- Carries electronics inside a mobile robot. One shelf stands on the left with two circuit boards, another on the right with a computer; one part number should serve both.
- Datum: centre of the shelf's underside, x forward, y left.
- Four hexagon spacers, tapped M4 at the top, stand under it at x ±84, y ±70. The studs of the next spacers screw into them from above; those carry a second shelf.
- Board one: M3 holes at x ±68, y −83 and 7. Board two: M3 holes at x ±68, y 22 and 82. Both stand at z = 10.
- Computer: 850 g, M4 holes at x ±72, y ±50.
- The shelf must lift out through a window 198 mm wide in y. Converters below reach up to z = −38.
- Floor joints shake it; 400 a year.

One hole pattern holds both sets of equipment, so left and right are the same blank. Extra holes cost seconds; a second part would cost stock and mistakes.

The shelf is 2 mm cold-rolled steel, 184 x 190 mm, which leaves 4 mm on each side in the window. A flat sheet would drum over floor joints. Two lips, bent down to a total height of 14 mm, make it about twenty times stiffer along x, and they end far above the converters.

Standoffs for the boards and clinch nuts for the computer are pressed into drilled holes. Nobody then has to hold a nut under a shelf, and a board can be changed from above. The spacers pass their studs through four 4.5 mm holes, so the upper shelf's weight goes straight down the spacers. Zinc plating follows bending.

The part in build123d (millimetres):

```python
"""Lower shelf. Takes the media and timing boards on the left, and the navigation computer on the right."""

from build123d import *

SIDES = (1, -1)
clear = {3: 3.4, 4: 4.5, 6: 6.6, 8: 9}  # ISO 273 medium clearance holes
clinch_nuts, standoff_d = {4: (5.4, 7.9, 2), 6: (8.7, 11, 4)}, 4.2  # shank, body and height of self-clinching nuts; a standoff's shank


def corners(length, width, x=0, y=0):
    return [(x + a * length / 2, y + b * width / 2) for a in SIDES for b in SIDES]


floor_z = 69
floor_t = 6
floor_top = floor_z + floor_t
sheet_t = 2
cradle_z = 128
battery_z = cradle_z + sheet_t
shelf_x, shelf_y, shelf_l, shelf_w, shelf_lip, shelf_gap = -177, 151, 184, 190, 14, 70  # a stack on each side, which lifts out through the window above it
shelf_holes = (168, 140)
shelf_zs = (floor_top + shelf_gap, floor_top + 2 * shelf_gap + sheet_t)
board_y = 113
board_size = (150, 100)
board_holes = (140, 90)
standoff_l = 10
media_size, media_holes, timing_size, timing_holes = (146, 100), (136, 90), (146, 70), (136, 60)
units = {  # where each stands, its case, and the pattern of its fixing holes
    "Display converter": ((shelf_x, 140, floor_top), (90, 74, 32), (102, 56)),
    "Logic converter": ((shelf_x, -140, floor_top), (90, 74, 32), (102, 56)),
    "Servo driver": ((106, -110, battery_z), (130, 96, 31), (142, 70)),
    "Contactor": ((-12, -138, battery_z), (44, 40, 48), (58, 0)),
    "Main fuse": ((-12, -100, battery_z), (54, 28, 28), (68, 0)),
    "Precharge resistor": ((4, -72, battery_z), (28, 16, 15), (36, 0)),
    "Power board": ((shelf_x, board_y, shelf_zs[1] + standoff_l), board_size, board_holes),
    "Controller board": ((shelf_x, -board_y, shelf_zs[1] + standoff_l), board_size, board_holes),
    "Navigation computer": ((shelf_x, -shelf_y, shelf_zs[0] + sheet_t), (130, 120, 45), (144, 100)),
    "Media board": ((shelf_x, board_y, shelf_zs[0] + standoff_l), media_size, media_holes),
    "Timing board": ((shelf_x, shelf_y + 52, shelf_zs[0] + standoff_l), timing_size, timing_holes),
    "Router": ((shelf_x + 10, shelf_y + 52, shelf_zs[1] + sheet_t), (100, 70, 22), (114, 50)),
    "Inertial sensor": ((shelf_x + 60, -shelf_y - 40, shelf_zs[1] + sheet_t), (30, 36, 16), (42, 0)),
    "Safety relay": ((shelf_x - 30, -shelf_y - 40, shelf_zs[1] + sheet_t), (96, 45, 114), (108, 0)),
}
shelf_boards = (("Media board", "Timing board"), ("Power board", "Controller board"))


def fixings(*names):
    """The fixing holes of these units, in the plan of the base."""
    return [spot for name in names for spot in dict.fromkeys(corners(*units[name][2], *units[name][0][:2]))]


def bent(points, t, r, plane):
    """The section of a sheet whose middle runs through the points, with the inside radius r."""
    with BuildSketch(plane) as section:
        with BuildLine():
            FilletPolyline(*points, radius=r + t / 2)
        trace(line_width=t)
    return section.sketch


standoffs = [(x - shelf_x, y - shelf_y) for x, y in fixings(*shelf_boards[0])]
nuts = corners(*units["Navigation computer"][2])

t, edge = sheet_t, (shelf_w - sheet_t) / 2
with BuildPart() as part:
    extrude(bent([(-edge, t - shelf_lip), (-edge, t / 2), (edge, t / 2), (edge, t - shelf_lip)], t, t, Plane.YZ), shelf_l / 2, both=True)
    for d, spots in ((clear[4], corners(*shelf_holes)), (standoff_d, standoffs), (clinch_nuts[4][0], nuts)):
        for spot in spots:
            with Locations((*spot, t)):
                Hole(d / 2, t)

result = part.part
```
